- Closes the back of a motor housing on a camera gimbal, over its driver board and cable.
- Datum: the housing's flat back face, on the motor axis.
- Housing: about 48 mm across, with a lug 24 mm wide that reaches 46.6 mm from the axis. The board's recess is 40.4 mm across.
- To be covered: plugs on the board, which stand 1.5 mm behind the datum; four screw heads, 5 mm across and 2.1 mm high, at 31.5 and 42 mm along the lug, 8.3 mm to either side; a flat cable 0.7 mm thick running from the lug to the board.
- Three M2.5 countersunk screws, heads 5.6 mm across, 16 mm out: one opposite the lug, the others at 120° to it. Each enters the housing through a post 5.2 mm wide, which stands in the board's recess and ends level with the datum.
- Another part of the gimbal swings past 4.4 mm behind the datum.
- Warm electronics inside, knocks outside.
- Two per gimbal, 100,000 a year.

The height is squeezed from both sides: 2.1 mm screw heads inside, and 4.4 mm to the passing part outside. I make the cap 3.7 mm high with a 1.2 mm wall, which leaves 2.5 mm inside and 0.7 mm outside.

It is moulded in PC-ABS, which insulates the board and stands knocks. The plan is a keyhole: a 45.4 mm disc, whose rim lands outside the board's recess, and a lug 25 mm wide that reaches 47 mm and covers the cable and the arm's screws.

Three bosses, about 6 mm across, stand inside and end level with the rim. The screws therefore clamp solid plastic onto the housing and don't bend the crown. Their heads sink 0.2 mm below the surface.

The sides have 1° of draft, and the crown's edge is rounded 0.8 mm.

The model, in CadQuery:

```python
"""Motor cap. z = 0 on its rim, the crown on +z."""

from math import cos, radians, sin, sqrt
import cadquery as cq

BOLT_R = 16
TIE_ANGLES = (0, 120, 240)
LUG_W, LUG_REACH = 25, 47  # the cap's lug: its width, and its reach from the motor axis
CAP_D, CAP_H, CAP_EDGE = 45.4, 3.7, 0.8
CAP_WALL, CAP_SINK, CAP_BOSS = 1.2, 0.2, 6.4


def polar(radius, angle):
    return radius * cos(radians(angle)), radius * sin(radians(angle))


def around(radius, angles):
    return [polar(radius, angle) for angle in angles]


def keyhole(diameter, inset=0):
    """The cap's outline, drawn in by the inset, with its lug toward -x."""
    radius, half, end = diameter / 2 - inset, LUG_W / 2 - inset, inset - LUG_REACH
    corner, neck = 1.6, 6.5 + inset
    # centre of the neck fillet, and where it meets the round
    y = half + neck
    x = -sqrt((radius + neck) ** 2 - y**2)
    meet_x, meet_y = (v * radius / (radius + neck) for v in (x, y))
    return (
        cq.Workplane("XY")
        .moveTo(end + corner, -half)
        .lineTo(x, -half)
        .tangentArcPoint((meet_x, -meet_y), relative=False)
        .threePointArc((radius, 0), (meet_x, meet_y))
        .tangentArcPoint((x, half), relative=False)
        .lineTo(end + corner, half)
        .tangentArcPoint((end, half - corner), relative=False)
        .lineTo(end, corner - half)
        .tangentArcPoint((end + corner, -half), relative=False)
        .close()
    )


def cap_hollow():
    boss = cq.Solid.makeCone(CAP_BOSS / 2 - 0.2, CAP_BOSS / 2, CAP_H)
    bosses = (
        cq.Workplane("XY")
        .pushPoints(around(BOLT_R, TIE_ANGLES))
        .eachpoint(lambda loc: boss.moved(loc))
    )
    return (
        keyhole(CAP_D, CAP_WALL)
        .extrude(CAP_H - CAP_WALL, taper=1)
        .cut(bosses)
        .faces(">Z")
        .edges()
        .fillet(0.4)
    )


result = (
    keyhole(CAP_D)
    .extrude(CAP_H, taper=1)
    .faces(">Z")
    .edges()
    .fillet(CAP_EDGE)
    .cut(cap_hollow())
    .faces(">Z")
    .workplane(origin=(0, 0, CAP_H))
    .pushPoints(around(BOLT_R, TIE_ANGLES))
    .cskHole(2.7, 2 * (2.8 + CAP_SINK), 90)
)
```
